- Closes a slot beside the floor of an electrics bay in a welded steel machine frame, so that dust stays out and dropped screws stay in.
- Datum: the inner top edge of a steel tie, a tube 101.6 mm wide with corners of 12.7 mm radius.
- The bay's floor plate ends 103.6 mm inwards of that edge. Its underside is level with the tie's top.
- Two posts bound the slot lengthwise; their faces are 801.4 mm apart. They end 101.6 mm inwards of the datum, with corners of 12.7 mm radius, and the floor plate runs on past them.
- No gap over 3 mm may remain.
- A fitter's hand may press on the free edge with 100 N.
- It is never removed. 120 a year.

The slot needs a lid and nothing more, so this is a flat laser-cut rectangle of DC01 sheet, welded to the tie.

It laps 30 mm onto the tie, which gives room for the weld, and reaches 101.6 mm inwards. That leaves 2 mm to the floor plate. At 800.4 mm long it drops between the posts with 0.5 mm at each end.

At its two inner corners the strip alone would miss the 3 mm limit. The posts' corners are round, and leave a hole there that passes a ball of 5.9 mm, so an M3 screw with its 5.5 mm head would fall through. The fitter therefore fills both corners with sealant, over 10 mm each way from the strip's corner, once the floor plate is screwed down. The widest gap left is then 2.4 mm, between the floor plate and the post's round: 2 + 12.7 - √(12.7² - 3.2²). The sealant is a polyurethane, since silicone, even the neutral-cure kind, gives off vapour that can leave an insulating layer on the contacts of relays. Whoever lifts the floor plate has to cut it, and lay it anew.

The inner edge hangs free, so the hand load sets the thickness. The tie's corner is round, so the strip bears only from 12.7 mm behind its edge. Take 100 N at 114.3 mm, spread over 200 mm of strip: 11,430 N mm / (200 x 1.9² / 6) = 95 MPa in 1.9 mm sheet. That is safe without a folded edge, so the part needs no bending.

CAD program (FreeCAD, mm):

```python
"""Floor strip. Closes the bay between its floor and a tie.

x runs from the machine's middle, y from midway between the posts, and z up from the ground.
The tie's inner top edge lies at x = 946.4, z = 207.6.
Sealant fills the holes that the posts' round corners leave at the strip's two inner corners; it isn't drawn.
"""

import FreeCAD as App
import Part
from FreeCAD import Vector


def both(half, middle=0):
    return [middle - half, middle + half]


SHEET = 1.9
FRAME_X = 1048
FRAME_Y = (150, 4750)
GIRDER = 203.2
POST = 152.4
TIE = 101.6
INNER_X = FRAME_X - GIRDER
BAY, TABLE_Y = 1140, 1180
STATIONS = [FRAME_Y[0] + POST / 2] + [TABLE_Y + k * BAY for k in range(4)]
TIE_Z = 106 + TIE / 2
TIE_TOP = TIE_Z + TIE / 2


def slab(us, vs, span, radius=2):
    """A rectangle with round corners, drawn along z."""
    height = span[1] - span[0]
    box = Part.makeBox(us[1] - us[0], vs[1] - vs[0], height, Vector(us[0], vs[0], span[0]))
    corners = [e for e in box.Edges if e.BoundBox.ZLength > height / 2]
    return box.makeFillet(radius, corners)


strip = slab((INNER_X, FRAME_X - TIE + 30), both((STATIONS[1] - STATIONS[0] - POST) / 2 - 0.5), (TIE_TOP, TIE_TOP + SHEET))

result = strip
Part.show(result)
```
